- Seals the steel connector plate at the back of a robot's base against dust and splashes (IP54).
- Plate: 350 × 186 mm and 4 mm thick, against a milled iron face.
- The opening behind it is 300 × 140 mm, with 15 mm corners, centred on the plate.
- Ten M6 screws. From the plate's centre: eight at 55 and 164 mm to either side and 83 mm up or down, and two at 164 mm to either side at mid-height.
- Oil mist and some grease; room temperature.
- The plate comes off for service.
- 300 a year.

Oil mist rules out natural rubber, so the gasket is NBR. It follows the plate's outline and the opening, which leaves a land 25 mm wide at the sides and 23 mm above and below. The screws pass through that land in 6.6 mm holes, with rubber all round each one.

The screws stand up to 110 mm apart, and a 4 mm plate bows a little between them. A sheet 2 mm thick, squeezed to 1.7 mm, has 0.3 mm in hand to follow that bow; a thin paper gasket would not.

It is cut by laser from flat sheet. At 300 a year that needs no punching die, and holes and opening come out in one pass, in line with each other.

The part in build123d (millimetres):

```python
"""Panel gasket, flat on z = 0. x runs across the plate and y up from the base's underside, so the plate's centre is at (0, 114)."""

import math
from collections import namedtuple
from build123d import *

def ring(count, pcd, start=0.0, centre=(0, 0)):
    """Points evenly spaced on a bolt circle."""
    turns = [math.radians(start + 360 * k / count) for k in range(count)]
    return [(centre[0] + pcd / 2 * math.cos(t), centre[1] + pcd / 2 * math.sin(t)) for t in turns]


def grid(across, along, centre=(0, 0)):
    """The four corners of a rectangle."""
    return [(centre[0] + a * across / 2, centre[1] + b * along / 2) for a, b in ((1, 1), (-1, 1), (-1, -1), (1, -1))]


def oblong(u0, u1, v0, v1, r=0):
    """A rectangle with round corners. An outline is a list of circles (u, v, r), anticlockwise, joined by tangents; r < 0 is hollow."""
    return [(u1 - r, v1 - r, r), (u0 + r, v1 - r, r), (u0 + r, v0 + r, r), (u1 - r, v0 + r, r)]


def centred(size, r, at=(0, 0)):
    return oblong(at[0] - size[0] / 2, at[0] + size[0] / 2, at[1] - size[1] / 2, at[1] + size[1] / 2, r)


ORIGIN = (0, 0)
CLEAR = {3: 3.4, 4: 4.5, 5: 5.5, 6: 6.6, 8: 9, 10: 11, 12: 13.5, 16: 17.5, 20: 22}
Motor = namedtuple("Motor", "side corner flange body brake encoder encoder_d spigot pcd screw shaft reach key")
SMALL = Motor(100, 135, 10, 105, 35, 30, 76, 95, 115, 8, 19, 45, (6, 2.8))  # 2 kW, 6.4 N m
PAD = 160
PAD_PLATE = 25
FOOT = 260
FOOT_T = 20
GUSSET_T = 8
ANCHORS = [(100, 100), (-100, 100), (100, -100)]  # for M20 floor anchors
GUSSET = [(295, -92), (171, -92), (171, -170), (215, -222), (295, -222)]
NAME_PLATE = (190, 46)
NAME_PLATE_T = 8
PANEL, PANEL_T, PANEL_Z = (350, 186), 4, 114
PANEL_HOLES = [(y, PANEL_Z + z) for y in (-164, -55, 55, 164) for z in (-83, 83)] + ring(2, 328, 0, (0, PANEL_Z))
SOCKETS = [(-110, PANEL_Z), (-45, PANEL_Z)]
SOCKET_CUT = (35, 86)
PANEL_OPENING = oblong(-150, 150, PANEL_Z - 70, PANEL_Z + 70, 15)
GASKET_T = 2
DOG = oblong(242, 286, -58, 58, 12)
DOG_T = 25
PIN_WASHER = (58, 6)
HATCH = oblong(-10, 224, -70, 70, 20)
HATCH_T = 2
HATCH_HOLES = [(x, z) for x in (24, 107, 190) for z in (-64, 64)]
PLATE = (138, 102)
PLATE_T = 10
PLATE_HOLES = (120, 56)
TAKE_UP = 2
SIDE_PLATE, SIDE_PLATE_AT, SIDE_PLATE_T = (118, 286), (-8, -296), 2
SIDE_PLATE_HOLES = [(SIDE_PLATE_AT[0] + x, SIDE_PLATE_AT[1] + z) for x in (-52, 52) for z in (-132, 0, 132)]
KEEPER_T, KEEPER_HOLES = 4, ring(4, 58)


def spot(side, at, h):
    """The point at (u, v) across an axis, and h along it."""
    return Vector({"X": (h, at[0], at[1]), "Y": (at[0], h, at[1]), "Z": (at[0], at[1], h)}[side[-1]])


def tangents(outline):
    """For each circle of an outline: where the line before it arrives, the middle of its arc, and where the next line leaves."""
    normals = []
    for (u0, v0, r0), (u1, v1, r1) in zip(outline, outline[1:] + outline[:1]):
        normals.append(math.atan2(v1 - v0, u1 - u0) - math.acos((r0 - r1) / math.hypot(u1 - u0, v1 - v0)))
    arcs = []
    for (u, v, r), a, b in zip(outline, normals[-1:] + normals, normals):
        sweep = (b - a) % math.tau if r >= 0 else -((a - b) % math.tau)
        arcs.append([(u + r * math.cos(t), v + r * math.sin(t)) for t in (a, a + sweep / 2, b)])
    return arcs


def filleted(points, r):
    """The outline of a polygon, anticlockwise, with every corner rounded."""
    outline = []
    for before, corner, after in zip(points[-1:] + points, points, points[1:] + points[:1]):
        a, b = (Vector(before) - Vector(corner)).normalized(), (Vector(after) - Vector(corner)).normalized()
        centre = Vector(corner) + (a + b) * (r / abs(a.cross(b).Z))
        outline.append((centre.X, centre.Y, math.copysign(r, b.cross(a).Z)))
    return outline


def sketch(side, outline, h):
    """The face inside an outline."""
    arcs, edges = [[spot(side, p, h) for p in arc] for arc in tangents(outline)], []
    for arc, following in zip(arcs, arcs[1:] + arcs[:1]):
        if (arc[0] - arc[2]).length > 1e-6:
            edges.append(Edge.make_three_point_arc(*arc))
        edges.append(Edge.make_line(arc[2], following[0]))
    return Face(Wire(edges))


def softened(solid, side, edge):
    """Rounds the rims of a prism: edge is one radius, or one for the low and one for the high end."""
    for end, radius in zip((0, -1), edge if isinstance(edge, tuple) else (edge, edge)):
        if radius:
            solid = solid.fillet(radius, solid.faces().sort_by(getattr(Axis, side[-1]))[end].edges())
    return solid


def slab(side, outline, h0, h1, edge=0):
    return softened(Solid.extrude(sketch(side, outline, h0), spot(side, ORIGIN, h1 - h0)), side, edge)


def disc(side, at, d, h0, h1, edge=0):
    start = Plane(spot(side, at, min(h0, h1)), spot(side, (1, 0), 0), spot(side, ORIGIN, 1))
    return softened(Solid.make_cylinder(d / 2, abs(h1 - h0), start), side, edge)


def cut(*solids):
    add(list(solids), mode=Mode.SUBTRACT)


def bored(points, d):
    return [[(*p, d / 2)] for p in points]


FLATS = {
    "top pad": (PAD_PLATE, centred((PAD, PAD), 14), []),
    "foot plate": (FOOT_T, centred((FOOT, FOOT), 15), bored(ANCHORS, 24) + bored([ORIGIN], 40)),
    "gusset": (GUSSET_T, filleted(GUSSET, 4), []),
    "name plate": (NAME_PLATE_T, centred(NAME_PLATE, 4), bored([(-80, 0), (80, 0)], 9)),
    "connector plate": (PANEL_T, centred(PANEL, 8, (0, PANEL_Z)), bored(PANEL_HOLES, CLEAR[6]) + [centred(SOCKET_CUT, 3, at) for at in SOCKETS]),
    "panel gasket": (GASKET_T, centred(PANEL, 8, (0, PANEL_Z)), bored(PANEL_HOLES, CLEAR[6]) + [PANEL_OPENING]),
    "stop dog": (DOG_T, DOG, []),
    "pin washer": (PIN_WASHER[1], [(0, 0, PIN_WASHER[0] / 2)], bored([ORIGIN], CLEAR[12])),
    "motor plate": (PLATE_T, centred(PLATE, 8), bored([ORIGIN], SMALL.spigot + 0.5) + [[(u - TAKE_UP, v, 3.6), (u + TAKE_UP, v, 3.6)] for u, v in grid(*PLATE_HOLES)]),  # slots to tension the belt
    "hatch": (HATCH_T, HATCH, bored(HATCH_HOLES, CLEAR[5])),
    "side plate": (SIDE_PLATE_T, centred(SIDE_PLATE, 4, SIDE_PLATE_AT), bored(SIDE_PLATE_HOLES, CLEAR[4])),
    "bearing keeper": (KEEPER_T, [(0, 0, 36)], bored([ORIGIN], 26) + bored(KEEPER_HOLES, CLEAR[4])),
}
name = "panel gasket"

thickness, outline, cutouts = FLATS[name]
prism = lambda shape: slab("Z", shape, 0, thickness) if len(shape) > 1 else disc("Z", shape[0][:2], 2 * shape[0][2], 0, thickness)
with BuildPart() as plate:
    add(prism(outline))
    if cutouts:
        cut(*map(prism, cutouts))

result = plate.part
```
